A tracked slope machine has a frame of two upright side plates whose inner faces stand 916 mm apart. Two of these members join the plates low down, one at the rear and one at the front, square to both. The rear one takes the foot of a lifting actuator at mid-length. Its pin lies 69 mm behind the member's axis and level with it, and pushes down with up to 4 kN in a jolt. The rear one also steadies the foot of a battery tray. The front one meets a level corner plate at each end and passes close to a moving mower deck, so neither may exceed 50 mm square. They work in mud, wet grass and spray, and 200 are needed a year.

The rear position decides the size, and the front one shares it so that the shop saws a single piece. Taken as a beam resting freely on its ends, 4 kN in the middle gives 4,000 × 916 / 4 = 916 N m. A 40 × 40 × 3 mm square tube in S235 has a section modulus of about 4,800 mm³, so it sees about 190 MPa against a yield of 235. Ends welded to the side plates lower that.

The offset pin also twists the member: 4 kN × 69 mm = 276 N m, half to each end. A closed section carries this with about 17 MPa of shear, where an open channel would wind up.

The tube is sawn square to 916 mm and has no holes of its own, so its walls stay whole under the actuator's foot. It is powder-coated with the frame.

The part in FreeCAD (millimetres):

```python
"""Lower cross tube."""

import FreeCAD as App
import Part
from FreeCAD import Vector

FRAME_X = 458  # inner face of a side plate
CROSS, CROSS_WALL = 40, 3


def rounded_bar(w, h, r, long):
    """Solid bar along z, from 0, with rounded long edges."""
    bar = Part.makeBox(w, h, long, Vector(-w / 2, -h / 2, 0))
    return bar.makeFillet(r, [e for e in bar.Edges if e.BoundBox.ZLength > long / 2])


def box_section(w, h, wall, long):
    """Hollow section along z, from 0."""
    outer = rounded_bar(w, h, 1.5 * wall, long)
    inner = rounded_bar(w - 2 * wall, h - 2 * wall, 0.5 * wall, long)
    return outer.cut(inner)


w = CROSS
h = CROSS
wall = CROSS_WALL
long = 2 * FRAME_X

tube = box_section(w, h, wall, long)

result = tube
Part.show(result)
```
